Five wrist leads of a robot, 4 to 7 mm thick, pass through the hollow input shaft of its forearm drive. The shaft spins at up to 3,300 rpm and must never touch them. Design the fixed sleeve between the two.

Datum: the outer face of the gear cover, on the shaft's axis. The cover has a 32 mm bore, 5.5 mm long from that face inward, and three M4 threads on a 44 mm circle. The shaft's bore is 34 mm and ends 115 mm inside the cover face. The reducer's front plate, which turns slowly with the forearm, ends at 117 mm and has a 46 mm hole.

The largest plug needs a 22 mm passage. The leads twist by up to 190° each way beyond the inner end and rub on the sleeve with every move. The space is dry. 400 a year.

The sleeve has to fit between a 22 mm plug and a 34 mm shaft. A 25 mm bore lets the plug through with room to turn it, and 31.9 mm outside slides into the cover's 32 mm bore. That leaves a 3.45 mm wall and 1.05 mm of air to the spinning shaft all round.

It is turned from acetal. The leads rub on it for years without grease, and acetal is slippery and has no burrs to cut their jackets.

The tube reaches 121 mm in from the cover face, 6 mm past the end of the shaft and 4 mm past the front plate, so the leads come out beyond both. The inner edges of the bore are chamfered, 1.2 mm at that end and 2 mm at the entry, where the leads bend.

A 54 mm flange, 4 mm thick, lies on the cover and takes three M4 screws. It keeps the tube square, since the guiding bore is only 5.5 mm long.

The part in CadQuery (millimetres):

```python
"""Guard tube. The gear cover's outer face lies at z = 113; z runs outward, from the tube's inner end to its flange."""

import cadquery as cq

CLEAR = {3: 3.4, 4: 4.5, 5: 5.5, 6: 6.6, 8: 9, 10: 11}

ROOT_X = -243
BARREL_X = (-219, -145)
COVER_T = 15
TUBE_D = 32
TUBE_BORE = 25
TUBE_FLANGE = (54, 4)
TUBE_CIRCLE = 44

TUBE_Z = BARREL_X[1] + COVER_T - ROOT_X

tube = (
    cq.Workplane("XY", origin=(0, 0, -8))
    .circle(TUBE_D / 2 - 0.05)
    .extrude(TUBE_Z + 8)
    .faces("<Z")
    .edges()
    .chamfer(0.5)
)
flange = (
    cq.Workplane("XY", origin=(0, 0, TUBE_Z))
    .circle(TUBE_FLANGE[0] / 2)
    .extrude(TUBE_FLANGE[1])
    .edges("%CIRCLE")
    .chamfer(0.5)
)

result = tube.union(flange).faces(">Z").workplane(origin=(0, 0, 0)).hole(TUBE_BORE)
result = result.faces("<Z").edges(cq.selectors.RadiusNthSelector(0)).chamfer(1.2)
result = result.faces(">Z").edges(cq.selectors.RadiusNthSelector(0)).chamfer(2)
result = (
    result.faces(">Z")
    .workplane(origin=(0, 0, 0))
    .polarArray(TUBE_CIRCLE / 2, 60, 360, 3)
    .hole(CLEAR[4])
)
```
